The thumb of a prosthetic hand swings on an upright post, driven by a worm. Design the gear on the post.
- Worm: hardened steel, single right-hand start, lead 1.885 mm, pitch diameter 7 mm, outside diameter 7.84 mm, flanks at 25°. Its axis is 11 mm from the post's and square to it.
- Ratio 25:1.
- The gear grips an 11 mm outside diameter tolerance ring, 4 mm wide, which slips at 1.3 N m when someone pushes the thumb aside. The thumb's travel is 95°.
- Axial room is 4.2 mm, and a cover stands at 8.7 mm radius.
- Greased once, never opened by the wearer.
- Quantity: 120 a year.

The ring limits the load: 1.3 N m at 7.5 mm pitch radius is 173 N on the teeth. That is modest, but the worm is hard and slides all the time, so the gear is phosphor bronze.

The travel is only 95°, yet I keep all 25 teeth. Each time the ring slips, the post moves on relative to the gear, and sooner or later any tooth may meet the worm.

The blank is turned 4 mm wide and 16.8 mm across, with a throat round its rim. A hob of the worm's form is then plunged in, so the flanks wrap the worm and touch along a line. Plain straight teeth would touch at a point.

The 11 mm bore leaves 1.4 mm of bronze under the tooth gaps, a closed ring that backs the tolerance ring evenly. Lead-ins of 0.3 mm at both ends let the ring be pressed in from either side.

CAD program (build123d, mm):

```python
"""Swing wheel."""

import functools
import math
from build123d import *

SLIP = 0.1
LEAD_IN = 0.3
MODULE, WHEEL_TEETH, WHEEL_WIDTH, BACKLASH = 0.6, 25, 4, 0.05
FLANK_ANGLE, WHEEL_SHIFT, TOOTH_GAIN = 25, 0.3, 0.12  # thick roots: the bronze teeth are thicker by TOOTH_GAIN, and the hardened thread thinner
WORM_D = 7
WORM_LEAD = math.pi * MODULE
WORM_TIP, WORM_ROOT = WORM_D / 2 + (1 - WHEEL_SHIFT) * MODULE, WORM_D / 2 - (1.25 + WHEEL_SHIFT) * MODULE
WORM_ROOT_WIDTH = WORM_LEAD / 2 + TOOTH_GAIN - 2.5 * MODULE * math.tan(math.radians(FLANK_ANGLE))
WHEEL_R = MODULE * WHEEL_TEETH / 2
WHEEL_TIP, CENTRES = WHEEL_R + (1 + WHEEL_SHIFT) * MODULE, WHEEL_R + WORM_D / 2
WHEEL_RIM, WHEEL_EDGE, GORGE_R, HOB_R = 8.4, 0.2, CENTRES - WHEEL_TIP, WORM_TIP + MODULE / 4
TOLERANCE_RING_D = 11


def outline(*corners):
    """A polygon of (u, v), or (u, v, radius) for a rounded corner."""
    with BuildSketch(mode=Mode.PRIVATE) as sketch:
        points = [c[:2] for c in corners]
        turn = sum(a[0] * b[1] - a[1] * b[0] for a, b in zip(points, points[1:] + points[:1]))
        Polygon(*(points if turn > 0 else points[::-1]), align=None)
        for corner in corners:
            if len(corner) > 2:
                fillet(sketch.vertices().sort_by_distance((*corner[:2], 0))[0], corner[2])
    return sketch.sketch


def both(half):
    return -half, half


def turned(*profile, at=Plane.XY):
    """A body of revolution from its (radius, height) profile."""
    face = Face(Wire.make_polygon([(r, 0, z) for r, z in profile]))
    return Solid.revolve(face, 360, Axis.Z).moved(at.location)


def cut(*shapes):
    add(list(shapes), mode=Mode.SUBTRACT)


def hobbed_point(z, reach, way):
    """Where a flank of the hob, which has the worm's form, touches the wheel: z from the wheel's middle, and reach from the hob's axis toward the wheel's."""
    slope, lead, r = math.tan(math.radians(FLANK_ANGLE)), MODULE / 2, math.hypot(z, reach)
    along = way * ((WORM_LEAD - WORM_ROOT_WIDTH + BACKLASH) / 2 - (r - WORM_ROOT) * slope) + lead * math.atan2(z, reach)
    touch = (reach - WORM_D / 2) / (way * slope * reach / r + lead * z / r ** 2)
    return Vector(CENTRES - reach, touch, z).rotate(Axis.Z, math.degrees((along - touch) / WHEEL_R))


def tooth_gap(z):
    """The outline at z of the gap that is centred on +X: two flanks and a round root."""
    deepest = math.sqrt(HOB_R ** 2 - z ** 2)
    left, right = ([hobbed_point(z, deepest + (GORGE_R - deepest) * k / 3, way) for k in range(4)] for way in (-1, 1))
    middle = (left[0] + right[0]) / 2
    root = Vector(middle.X, middle.Y).normalized() * (CENTRES - deepest) + (0, 0, z)
    curves = [Edge.make_spline(points, parameters=list(range(len(points)))) for points in (left[::-1], [left[0], root, right[0]], right)]
    mouth = [right[-1], (WHEEL_RIM + 1, right[-1].Y, z), (WHEEL_RIM + 1, left[-1].Y, z), left[-1]]
    return Wire([*curves, *map(Edge.make_line, mouth, mouth[1:])])


@functools.cache
def wheel_blank():
    """A throated right-hand wheel about Z, centred on z = 0, with a tooth on +X. Its flanks wrap the worm, and bear on a line across the face."""
    half, edge = WHEEL_WIDTH / 2, WHEEL_EDGE
    gap = Solid.make_loft([tooth_gap((half + SLIP) * k / 2) for k in range(-2, 3)])
    with BuildPart(mode=Mode.PRIVATE) as part:
        with BuildSketch(Plane.XZ):
            add(outline((0, -half), (WHEEL_RIM - edge, -half), (WHEEL_RIM, edge - half), (WHEEL_RIM, half - edge), (WHEEL_RIM - edge, half), (0, half)))
            with Locations((CENTRES, 0)):
                Circle(GORGE_R, mode=Mode.SUBTRACT)
        revolve(axis=Axis.Z)
        with PolarLocations(0, WHEEL_TEETH, 180 / WHEEL_TEETH):
            add(gap, mode=Mode.SUBTRACT)
    return part.part


def bore_with_lead_ins(d, z0, z1, lead=LEAD_IN):
    return turned((0, z0), (d / 2 + lead, z0), (d / 2, z0 + lead), (d / 2, z1 - lead), (d / 2 + lead, z1), (0, z1))


with BuildPart() as part:
    add(wheel_blank())
    cut(bore_with_lead_ins(TOLERANCE_RING_D, *both(WHEEL_WIDTH / 2)))

result = part.part
```
